Design the piece that holds the closed end of a small toy motor between two upright plates. All sizes count from the motor's axis.

- Motor end: a round boss, 9.8 mm across and 2.3 long, with one flat 3.9 above the axis. The motor must not turn, and its terminals must end up underneath.
- Torque to resist: 1.1 mN m. Thrust along the axis: 1.6 N.
- Uprights: 2.5 mm thick, inner faces 20.3 apart. Each has a slot of 2.7 x 8.05 mm, the long way vertical, centred on the axis height.
- Room: a deck 10.38 above; the uprights end 9.6 below.
- Assembled by a child without tools.
- Two per car, 40,000 a year.

The boss's flat can do all the work of stopping the motor, so the plate needs no clamp or screw. Its opening copies the boss with 0.1 mm clearance all round: 10 mm across, with a flat 4 mm above the axis. At 1.1 mN m, on a lever of about 3 mm, the flat feels only 0.4 N.

Laser-cut basswood plywood, 2.5 mm thick, is enough for that and takes the whole 2.3 mm boss within its thickness. The body spans the 20.3 mm between the uprights, with an 8 mm tab at each end that reaches through to the outer face. Small lead-ins on the tabs help a child find the slots.

A height of 14 mm leaves 2 mm of wood under the opening and 3 mm over the flat. The plate can be put in upside down, which brings the terminals to the top, so the instructions must show the flat upward.

CAD program (FreeCAD, mm):

```python
"""Cap plate."""

import math

import FreeCAD as App
import Part
from FreeCAD import Vector

PLY = 2.5
TAB = 8
TAB_LEAD = 0.3  # lead-in on the corners of every tab
MOTOR_D = 20.1
CAP_BOSS_D = 9.8
CAP_FLAT = 3.9  # keys the motor in its plate
MOTOR_PLAY = 0.2
FRAME_GAP = MOTOR_D + MOTOR_PLAY
CAP_PLATE_H = 14


def cross_plate_outline(span, height, tab_width=TAB):
    """A plate that stands between two others, with a tab in each."""
    x = span / 2
    tip = x + PLY
    y = tab_width / 2
    side = [
        Vector(x, -height / 2, 0),
        Vector(x, -y, 0),
        Vector(tip - TAB_LEAD, -y, 0),
        Vector(tip, -y + TAB_LEAD, 0),
        Vector(tip, y - TAB_LEAD, 0),
        Vector(tip - TAB_LEAD, y, 0),
        Vector(x, y, 0),
        Vector(x, height / 2, 0),
    ]
    points = side + [Vector(-p.x, -p.y, 0) for p in side]
    return Part.Face(Part.makePolygon(points + points[:1]))


def cap_boss_outline(play=0):
    radius = CAP_BOSS_D / 2 + play
    flat = CAP_FLAT + play
    x = math.sqrt(radius**2 - flat**2)
    left = Vector(-x, flat, 0)
    right = Vector(x, flat, 0)
    arc = Part.Arc(left, Vector(0, -radius, 0), right).toShape()
    return Part.Face(Part.Wire([arc, Part.LineSegment(right, left).toShape()]))


plate = cross_plate_outline(FRAME_GAP, CAP_PLATE_H).extrude(Vector(0, 0, PLY))
boss = cap_boss_outline(MOTOR_PLAY / 2).extrude(Vector(0, 0, PLY))

result = plate.cut(boss)
Part.show(result)
```
